- A person in gloves lifts one side of a wafer box by this part: 170 N upward.
- Datum: rear face of a bracket on the box's side (x 0, forward positive); y from the box's centre plane; z from the bracket's mid height.
- It slides forward onto two hooked rails that reach 51 mm behind the bracket, with 3 mm tapered noses. Rails: z 57 to 61 and -61 to -57, rooted in the wall; heads y 166.5 to 170.5, turned inward to z 52 and -52.
- It stops on the bracket. Two openings there, 19 high at z 25 and -25, lie under bridges with inner faces at y 166.5 and front edges at x 16.
- Wall: y 161 to 162 behind the bracket. Below z -61 it is clear forward to x 110, flaring from y 163 at x 57 to 175 at x 80. The thumb needs a rest here.
- Keep inside y 213 and z -125 to 100. It must come off by hand.
- Washed at 60 °C. 100,000 a year.

The rails should take the lift and the snaps only stop sliding. Slots with 0.2 mm of play and flared mouths fit round both rails. The hand pulls about 20 mm outside them, so with the rail heads 113 mm apart, the lower one holds 170 x 20 / 113 = 30 N against peeling off, while the top is pressed toward the wall.

The grip is an upright bar 97 mm high and 25 deep, with nearly 15 mm behind it for gloved fingers. A hood closes its top, so the hand can push up against it. A hollow arm runs forward under the bracket and carries the thumb rest.

It is injection moulded in PC, which is tough enough for a snap and a lift. Thick sections would sink, so the grip is cut by three flutes that leave ribs of about 2.3 mm, and the hood is cored from the front.

Two hooks, 2 mm thick at the root and 16 long, pass under the bridges. They bend about 0.5 mm, a strain of 1.5 x 2 x 0.5 / 16² = 0.6%. Pressing their tips toward the wall frees the handle.

The part in CadQuery (millimetres):

```python
"""Right handle. The bracket's rear face is at x 24 here, so x is 24 more than in the brief; y and z are the same."""

import math

import cadquery as cq

WIDTH = 395.5
MID = 166.3
RIB = 2.5
DRAFT = 0.6
PLAY = 0.2
IN_SIDE = 160
BRACKET_X = 24
BRACKET_Z = 61
GUIDE_Y, GUIDE_Z, GUIDE_LEAD = (166.5, 170.5), (52, 57), 3
CLIP_X, CLIP_Z, CLIP_W = 40, (-25, 25), 19
HANDLE_X, HANDLE_Y, HANDLE_Z = (BRACKET_X, -31), (162.6, WIDTH / 2), (-104, 84)
HANDLE_BEVEL, HOOD_DROP, HANDLE_R = (0, 180), 14, 10
HAND_X, HAND_Y, HAND_Z = -1, (166.2, 181), 48.5
FLUTE_X, FLUTE_PITCH, FLUTE_W, GRIP_FLUTES, HEEL_FLUTES = 19, 7.3, 5, 3, 7
ARM_X, ARM_Y, ARM_TOP, ARM_RISE = 96, 187, -64, 5
ARM_BACK = [(BRACKET_X, HANDLE_Y[0]), (79, 163.6), (99, 174)]
THUMB_X, DIMPLE_X, DIMPLE_Z = (55, 90), (29, 77), (-74, -83, -92)
BARB = 0.9


def span(middle, size):
    return middle - size / 2, middle + size / 2


def grown(sizes, by):
    return min(sizes) - by, max(sizes) + by


def pad(x, y, z, draw, taper=DRAFT):
    """A rectangular pad or pocket over three spans, drafted along the axis in which its steel draws."""
    k, spans = "xyz".index(draw), (x, y, z)
    axes = [cq.Vector(1, 0, 0), cq.Vector(0, 1, 0), cq.Vector(0, 0, 1)]
    start, stop = spans[k]
    width, height = (abs(b - a) for a, b in (spans[k - 2], spans[k - 1]))
    middle = cq.Vector(*[start if i == k else sum(s) / 2 for i, s in enumerate(spans)])
    plane = cq.Plane(middle, axes[k - 2], axes[k] * (stop - start))
    return cq.Workplane(plane).rect(width, height).extrude(abs(stop - start), taper=taper)


def handle_form(inset=0):
    (front, back), (root, out), (low, high) = HANDLE_X, HANDLE_Y, HANDLE_Z
    back, out, low, high = back + inset, out - inset, low + inset, high - inset
    outline = [(root - 10, low - 1), (out, low), (out, high - HOOD_DROP), (root - 10, high + 4)]
    front_wire = cq.Wire.makePolygon([cq.Vector(front, y, z) for y, z in outline], close=True)
    back_wire = front_wire.offset2D(-(front - back) * math.tan(math.radians(1)), "intersection")[0]
    back_wire = back_wire.translate(cq.Vector(back - front, 0, 0))
    bevel = (
        cq.Workplane("XY")
        .polyline([(back, HANDLE_BEVEL[1] - inset / 2), (HANDLE_BEVEL[0] + inset / 3, out), (back, out)])
        .close()
        .extrude(MID, both=True)
    )
    below = cq.Workplane("XZ", origin=(0, root - inset, 0)).rect(4 * MID, 4 * MID).extrude(20)
    return (
        cq.Workplane(obj=cq.Solid.makeLoft([front_wire, back_wire]))
        .cut(bevel)
        .intersect(pad((back, front + inset), (root - 10, WIDTH), (-MID, MID), "y"))
        .edges()
        .filter(lambda e: e.Center().x < front - 1 and e.Center().y > root)
        .fillet(HANDLE_R - inset)
        .cut(below)
    )


def hood_room():
    """The hood is hollow from the front."""
    run = (HANDLE_X[1], HANDLE_X[0] + 1)
    return (
        handle_form(RIB)
        .cut(pad(run, (0, WIDTH), (-MID, HAND_Z - 1), "x"))
        .cut(pad(run, (0, HAND_Y[1] + 3.3), (0, HAND_Z + 3.3), "x"))
        .cut(pad((run[0], HAND_X + RIB), (0, WIDTH), (0, HAND_Z + 3.3), "x"))
        .cut(pad(run, (0, GUIDE_Y[1] + 3.3), (0, BRACKET_Z + 3.3), "x"))
    )


def flutes():
    """The rooms between the handle's ribs."""
    out = HANDLE_Y[1] + 1
    rooms = cq.Workplane("XY")
    for count, (low, high), floor in (
        (GRIP_FLUTES, (-HAND_Z, HAND_Z - 3.5), HAND_Y[1] + RIB),
        (HEEL_FLUTES, (HANDLE_Z[0] - 5, -HAND_Z - 2), HANDLE_Y[0] + 3),
    ):
        rooms = rooms.add(
            cq.Workplane("XZ", origin=(0, out, 0))
            .pushPoints([(FLUTE_X - k * FLUTE_PITCH, (low + high) / 2) for k in range(count)])
            .slot2D(high - low, FLUTE_W, 90)
            .extrude(out - floor, taper=DRAFT)
        )
    return rooms.combine().cut(
        pad(grown(HANDLE_X, 2), (HANDLE_Y[0], GUIDE_Y[1] + 3), (-BRACKET_Z - 3, 1 - HAND_Z), "y")
    )


def guide_slots():
    """The handle's slots for the rails, with flared mouths."""
    run = (BRACKET_X + 1, HANDLE_X[1] - 2)
    slots = cq.Workplane("XY")
    for y, z in (((IN_SIDE - 1, GUIDE_Y[1]), GUIDE_Z[1]), (GUIDE_Y, GUIDE_Z[0])):
        slots = slots.union(
            pad((BRACKET_X, BRACKET_X - GUIDE_LEAD), grown(y, 1.5), grown((z, BRACKET_Z), 1.5), "x", taper=25)
        ).union(pad(run, grown(y, PLAY), grown((z, BRACKET_Z), PLAY), "x"))
    return slots.mirror("XY", union=True)


def handle_arm(inset=0):
    low = HANDLE_Z[0] + 1 + inset
    left, right, top = BRACKET_X - 2 + inset, ARM_X - inset, ARM_TOP - inset
    outline = (
        cq.Sketch()
        .polygon([(left, low), (right, low + ARM_RISE), (right, top), (left, top), (left, low)])
        .vertices(">X")
        .fillet(6 - inset)
    )
    y, z = ARM_Y - 1.4 * inset, ARM_TOP  # thumb rest
    thumb_rest = (
        cq.Workplane("YZ", origin=(THUMB_X[0] - inset, 0, 0))
        .polyline([(y - 9, z), (y + 3, z - 10), (y + 3, z)])
        .close()
        .extrude(THUMB_X[1] - THUMB_X[0] + 3 * inset)
    )
    return (
        cq.Workplane("XZ", origin=(0, HANDLE_Y[0], 0))
        .placeSketch(outline)
        .extrude(HANDLE_Y[0] - ARM_Y + inset, taper=1)
        .faces(">Y")
        .edges("not <X")
        .fillet(3.5 - inset)
        .cut(thumb_rest)
    )


def make_right_handle():
    front, back = HANDLE_X
    handle = handle_form().cut(hood_room())
    # Room for the fingers, behind and under the grip
    handle = handle.cut(pad((back - 1, front + 1), grown(HAND_Y, 0.6), span(0, 2 * HAND_Z + 1), "x"))
    handle = handle.cut(pad((back - 1, HAND_X), (HAND_Y[0], WIDTH), span(0, 2 * HAND_Z + 1), "x"))
    handle = handle.union(handle_arm())
    handle = handle.cut(handle_arm(RIB)).cut(flutes()).cut(guide_slots())
    handle = handle.cut(
        cq.Workplane("XY")
        .polyline([(front, 0), *ARM_BACK, (ARM_BACK[-1][0], 0)])
        .close()
        .extrude(MID, both=True)
    )
    handle = handle.cut(
        cq.Workplane("XZ", origin=(0, ARM_Y, 0))
        .pushPoints([(x, z) for x in DIMPLE_X for z in DIMPLE_Z])
        .circle(1.75)
        .extrude(0.8)
    )
    y = HAND_Y[0] - 0.1
    for z in CLIP_Z:  # hooks
        handle = handle.union(
            cq.Workplane("XY", origin=(0, 0, z))
            .polyline([
                (front - 1, y - 2), (CLIP_X + 6, y - 1.6), (CLIP_X + 6, y - 0.6), (CLIP_X + 1.5, y + BARB),
                (CLIP_X + 0.3, y + BARB), (CLIP_X + 0.3, y), (front - 1, y),
            ])
            .close()
            .extrude(CLIP_W / 2 - 1, both=True)
        )
    return handle


result = make_right_handle()
```
